It closes a robot joint's rear against splashes, carries the controller and cools it. Depths run rearward from the sleeve's inner shoulder; x, y in mm from the axis, seen from the motor.

- Sleeve: bore 94 mm to 2.0 deep, widening to 95 mm from 3.4; ends at 8.7. Four radial M3 clearance holes at 5.1, every 90° from x. Dowel 3 mm at (-37.4, 21.6), 8 long.
- Board: 81 mm, back face at 11.3. M2.5 screws at (20, ±9.5), (-30, 19), (-7, -28), (4, 35.5). Three phase sockets for the motor's pins are soldered into 3 mm holes at (-22.3, 19.4), (-24.9, 15.9), (-26.9, 12.0); solder may run through to the back.
- On its back: sockets 5.2 × 10.2 × 9 high at (±32, 5) and 4.5 × 13.9 × 6 at (±31.45, -10); four capacitors, 10 across and 8 high, 11 apart along y about (-18.4, -7.3); hot area 38 × 14 at (-2, 25).
- Turning tube, 13.9 mm, ends at 18.7; needs a bush 16 mm and a seal 20 × 3 mm outside.
- Cables need anchoring; sockets mustn't bear the unit's weight.
- 5,000 yearly.

This many bosses and openings in one shell, which must also conduct heat, call for die-cast A380 with mostly 3° of draft. The spigot and the bush's seat are turned together, so the tube runs true.

The wall is 2 mm. It lies 1.1 mm behind the board, so a 1.5 mm thermal pad is squeezed by a quarter; a low rim keeps the pad in place. Five bosses take the board's screws, tied to the hub by ribs. All screw holes are blind, so none leaks.

The O-ring sits on a neck 1 mm smaller than the spigot, so it passes the sleeve's screw holes untouched. The dowel's hole is 3.1 mm and allows one position only.

A hood covers the capacitors. Socket windows leave 0.4 mm all round; foam gaskets on the board close them. The hood and three posts, tapped M3 for cable clips, end at 21.2 mm, 0.9 mm beyond the tallest sockets, so the unit can stand on them.

The part in CadQuery (millimetres):

```python
"""Rear cover.

Its z runs rearward from the sleeve's inner shoulder; its y is the brief's with the sign changed.
Names that end in _Z count from the joint's front rim instead, where that shoulder is at COVER_Z.
"""

import math
import cadquery as cq

SLIP = 0.03
EDGE = 0.3  # broken edge
LEAD = 0.5  # lead-in chamfer
RAMP_L = 1.4  # length of a lead-in that rubber slides over: 20 degrees
CAST_FILLET = 0.8
PITCHES = {2.5: 0.45, 3: 0.5, 4: 0.7}  # ISO coarse threads
RIM_T = 4.7
SLEEVE_L = 61.6
REAR_SCREWS = 4
REAR_SCREW_Z = 62.7
SEAL_W = 3
GLAND_DEPTH = 1.15
GLAND_W = 2.1
DOWEL_D, DOWEL_L, DOWEL_DEPTH, DOWEL_R, DOWEL_ANGLE, DOWEL_PLAY = 3, 16, 8, 43.2, 210, 0.1  # in the seam: it keys stator and cover to the sleeve
BUSH_OD = 16
TUBE_SEAL_OD = 20
BOARD_Z = 67.3
BOARD_T = 1.6
COVER_Z, COVER_D, COVER_BORE, COVER_WALL, COVER_TOP_D = 57.6, 95, 86, 2, 86
COVER_SEAL_D = COVER_D - 2 * LEAD  # so the O-ring passes the screw holes without touching them
PAD_GAP = 1.1
PAD_SIZE = (38, 14)
PAD_AT = (-2, 25)
PAD_CORNER = 3
FENCE_W, FENCE_H, FENCE_PLAY = 1.5, 0.5, 0.3  # the low rim that keeps the pad in place
COVER_HUB_D, COVER_RIB_W, COVER_RIB_H, DRAFT = 25, 2, 1.4, 3
BOSS_D, BOSS_L, BOSS_THREAD, BOSS_DRILL = 6.5, 7.4, 5.3, 6  # the cover's screw holes are all blind, so that none passes its seals
LUG_ID, LUG_OD, LUG_W, LUG_END, LUG_THREAD, LUG_DRILL = 81.8, 88, 8, 2.3, 4, 4.75
COVER_SEAT = BOARD_Z + BOARD_T - COVER_Z  # where the board lies, from the spigot's end
COVER_FLOOR = COVER_SEAT + PAD_GAP
COVER_TOP = COVER_FLOOR + COVER_WALL
COVER_SIDE = RIM_T + SLEEVE_L + 0.5 - COVER_Z
COVER_L = COVER_SEAT + BOSS_L
ENCODER_SCREWS = [(20, 9.5), (20, -9.5)]
BOARD_SCREWS = [(-30, 19), (-7, -28), (4, 35.5)]  # the last one holds the bridge down on the pad
POWER_SOCKETS = [(-32, 5), (32, 5)]
POWER_SIZE = (5.2, 10.2, 9)
BUS_PINS = [(-32, -10), (32, -10)]
BUS_SIZE = (4.5, 13.9, 6)
BUS_OFFSET = 0.55
BUS_SOCKETS = [(x - math.copysign(BUS_OFFSET, x), y) for x, y in BUS_PINS]
PHASE_R, PHASE_ANGLES = 29.5, (139, 147.5, 156)
PHASE_PIN_HOLE = 3
SOLDER_ROOM_W, SOLDER_ROOM_H = 3.8, 0.7
SOCKET_PLAY = 0.8
BULK_AT, BULK_COUNT, BULK_PITCH = (-18.4, -7.3), 4, 11  # a row of capacitors on the board's back
HOOD_W, HOOD_CORNER, HOOD_WALL = 11.8, 2, 1.5
HOOD_TOP = COVER_SEAT + POWER_SIZE[2] + 0.9  # the unit stands on the hood and the posts, clear of its sockets
POSTS, POST_THREAD, POST_DRILL = [(30.5, 17.5), (24, -22), (-28, -22)], 5, 6  # M3, for the cables' clips and for drawing the cover out


def polar(radius, angle):
    return radius * math.cos(math.radians(angle)), radius * math.sin(math.radians(angle))


def behind(places):
    """Places on the driver board as the cover has them: the board lies face down."""
    return [(x, -y) for x, y in places]


def level(z):
    return cq.Workplane("XY", origin=(0, 0, z))


def facing_front(z):
    """A face at z that looks toward the output."""
    return cq.Workplane(cq.Plane((0, 0, z), (1, 0, 0), (0, 0, -1)))


def radial(radius, z, angles):
    """Places round the axis, each looking outward."""
    return [cq.Workplane(cq.Plane((*polar(radius, a), z), (0, 0, -1), (*polar(1, a), 0))) for a in angles]


def turned(points, cast_corners):
    sketch = cq.Sketch().polygon([*points, points[0]])
    for x, y in cast_corners:
        sketch = sketch.reset().vertices(cq.selectors.NearestToPointSelector((x, y, 0))).fillet(CAST_FILLET)
    return cq.Workplane("XZ").placeSketch(sketch.reset()).revolve(360, (0, 0), (0, 1))


def rounded_rects(places, width, length, corner):
    return cq.Sketch().push(places).rect(width, length).reset().vertices().fillet(corner).reset()


def tapped_hole(part, face, places, d, thread, drilled):
    for size, depth in ((d, thread), (d - PITCHES[d], drilled)):
        part = part.copyWorkplane(face).pushPoints(places).hole(size, depth)
    return part


REAR_ANGLES = [k * 360 / REAR_SCREWS for k in range(REAR_SCREWS)]
DOWEL_PLACE = polar(DOWEL_R, DOWEL_ANGLE)
PHASE_PINS = [polar(PHASE_R, a) for a in PHASE_ANGLES]
COVER_R, COVER_NECK_R = (COVER_D - 2 * SLIP) / 2, (COVER_SEAL_D - 2 * SLIP) / 2
COVER_SPIGOT = [
    (COVER_NECK_R - GLAND_DEPTH - EDGE, 0), (COVER_NECK_R - GLAND_DEPTH, EDGE), (COVER_NECK_R - GLAND_DEPTH, GLAND_W), (COVER_NECK_R, GLAND_W),
    (COVER_R, GLAND_W + RAMP_L), (COVER_R, COVER_SIDE)]
COVER_BUSH_BORE = [(BUSH_OD / 2 + EDGE, COVER_FLOOR), (BUSH_OD / 2, COVER_FLOOR + EDGE), (BUSH_OD / 2, COVER_L - SEAL_W)]
COVER_SEAL_BORE = [(TUBE_SEAL_OD / 2 + EDGE, COVER_L), (TUBE_SEAL_OD / 2, COVER_L - LEAD), (TUBE_SEAL_OD / 2, COVER_L - SEAL_W)]
COVER_BOSSES = behind(ENCODER_SCREWS + BOARD_SCREWS)


def cast_boss(height, lean):
    """A drafted boss with a fillet at its root, on a foot that lies in the wall."""
    root, foot = (BOSS_D / 2, 0), BOSS_D / 2 + 1
    return turned([(0, -LEAD), (foot, -LEAD), (foot, 0), root, (BOSS_D / 2 - lean * height, height), (0, height)], [root])


def hood_outline(grown):
    return rounded_rects(
        behind([BULK_AT]), HOOD_W + 2 * grown, (BULK_COUNT - 1) * BULK_PITCH + HOOD_W + 2 * grown, HOOD_CORNER + grown)


def cast_hood():
    """The hood over the capacitors, with a fillet at its root, on a foot that lies in the wall."""
    hood = level(0).placeSketch(hood_outline(HOOD_WALL)).extrude(HOOD_TOP - COVER_TOP, taper=DRAFT)
    hood = hood.union(level(-LEAD).placeSketch(hood_outline(HOOD_WALL + 1)).extrude(LEAD))
    root = hood.faces("+Z").faces("<Z").val().innerWires()[0].Edges()
    top = hood.faces(">Z").edges().vals()
    return hood.newObject(root + top).fillet(CAST_FILLET)


def hood_room():
    room = level(COVER_FLOOR).placeSketch(hood_outline(0)).extrude(HOOD_TOP - HOOD_WALL - COVER_FLOOR, taper=DRAFT)
    return room.faces(">Z").edges().fillet(CAST_FILLET)


def solder_room():
    """For what runs through the phase sockets' holes."""
    last, middle, first = [-a for a in PHASE_ANGLES]
    inner, outer = PHASE_R - SOLDER_ROOM_W / 2, PHASE_R + SOLDER_ROOM_W / 2
    return (
        level(COVER_FLOOR)
        .moveTo(*polar(outer, first))
        .threePointArc(polar(outer, middle), polar(outer, last))
        .tangentArcPoint(polar(inner, last), relative=False)
        .threePointArc(polar(inner, middle), polar(inner, first))
        .tangentArcPoint(polar(outer, first), relative=False)
        .close()
        .extrude(SOLDER_ROOM_H, taper=DRAFT)
    )


def pad_fence():
    outer, inner = [
        level(COVER_FLOOR - FENCE_H)
        .placeSketch(rounded_rects(behind([PAD_AT]), PAD_SIZE[0] + 2 * grown, PAD_SIZE[1] + 2 * grown, PAD_CORNER + grown))
        .extrude(FENCE_H)
        for grown in (FENCE_PLAY + FENCE_W, FENCE_PLAY)]
    # the rim is left open behind the nearest phase socket
    opening = level(COVER_FLOOR - FENCE_H).pushPoints(behind(PHASE_PINS[:1])).circle(PHASE_PIN_HOLE).extrude(FENCE_H)
    return outer.cut(inner).cut(opening)


def cover_body(spigot, bore):
    """The cover with its bosses, ribs, hood and socket windows, round the given spigot and centre bore."""
    lean = math.tan(math.radians(DRAFT))
    hub = [(COVER_HUB_D / 2, COVER_TOP), (COVER_HUB_D / 2 - lean * (COVER_L - COVER_TOP), COVER_L)]
    wall = [(COVER_BORE / 2 - lean * z, z) for z in (COVER_FLOOR, spigot[0][1])]
    boss, post = cast_boss(COVER_L - COVER_TOP, lean), cast_boss(HOOD_TOP - COVER_TOP, lean)
    cover = turned([*spigot, (COVER_TOP_D / 2, COVER_TOP), *hub, *bore[::-1], *wall], [hub[0], wall[0]])
    for x, y in COVER_BOSSES:  # a rib ties each boss to the hub
        start, end, angle = COVER_HUB_D / 2 - LEAD, math.hypot(x, y), math.degrees(math.atan2(y, x))
        cover = cover.union(
            level(COVER_TOP)
            .moveTo(*polar((start + end) / 2, angle))
            .slot2D(end - start + COVER_RIB_W, COVER_RIB_W, angle)
            .extrude(COVER_RIB_H, taper=2 * DRAFT))
    for x, y in COVER_BOSSES:
        cover = cover.union(boss.translate((x, y, COVER_TOP)))
    for x, y in behind(POSTS):
        cover = cover.union(post.translate((x, y, COVER_TOP)))
    cover = cover.union(cast_hood().translate((0, 0, COVER_TOP)))
    cover = cover.cut(hood_room()).cut(solder_room())
    cover = cover.union(level(COVER_FLOOR).pushPoints(COVER_BOSSES).circle(BOSS_D / 2).extrude(-PAD_GAP, taper=DRAFT))
    lug = (
        level(COVER_FLOOR)
        .placeSketch(rounded_rects([((LUG_ID + LUG_OD) / 4, 0)], (LUG_OD - LUG_ID) / 2, LUG_W, 1))
        .extrude(LUG_END - COVER_FLOOR, taper=DRAFT / 2)
    )
    for angle in REAR_ANGLES:  # a lug behind each rear screw
        cover = cover.union(lug.rotate((0, 0, 0), (0, 0, 1), angle))
    cover = cover.union(pad_fence())
    for places, (w, l, _) in ((POWER_SOCKETS, POWER_SIZE), (BUS_SOCKETS, BUS_SIZE)):
        windows = rounded_rects(behind(places), w + SOCKET_PLAY, l + SOCKET_PLAY, 0.8)
        cover = cover.cut(level(COVER_FLOOR).placeSketch(windows).extrude(COVER_WALL, taper=-DRAFT))
    return cover


cover = cover_body(COVER_SPIGOT, COVER_BUSH_BORE + COVER_SEAL_BORE[::-1])
cover = tapped_hole(cover, facing_front(COVER_SEAT), ENCODER_SCREWS + BOARD_SCREWS, 2.5, BOSS_THREAD, BOSS_DRILL)
for face in radial(COVER_R, REAR_SCREW_Z - COVER_Z, REAR_ANGLES):
    cover = tapped_hole(cover, face, [(0, 0)], 3, LUG_THREAD, LUG_DRILL)
cover = tapped_hole(cover, level(HOOD_TOP), behind(POSTS), 3, POST_THREAD, POST_DRILL)
# the cover goes on one way only, and is clocked before the motor's pins meet their sockets
cover = cover.cut(level(0).moveTo(*DOWEL_PLACE).circle((DOWEL_D + DOWEL_PLAY) / 2).extrude(DOWEL_L - DOWEL_DEPTH + LEAD))

result = cover
```
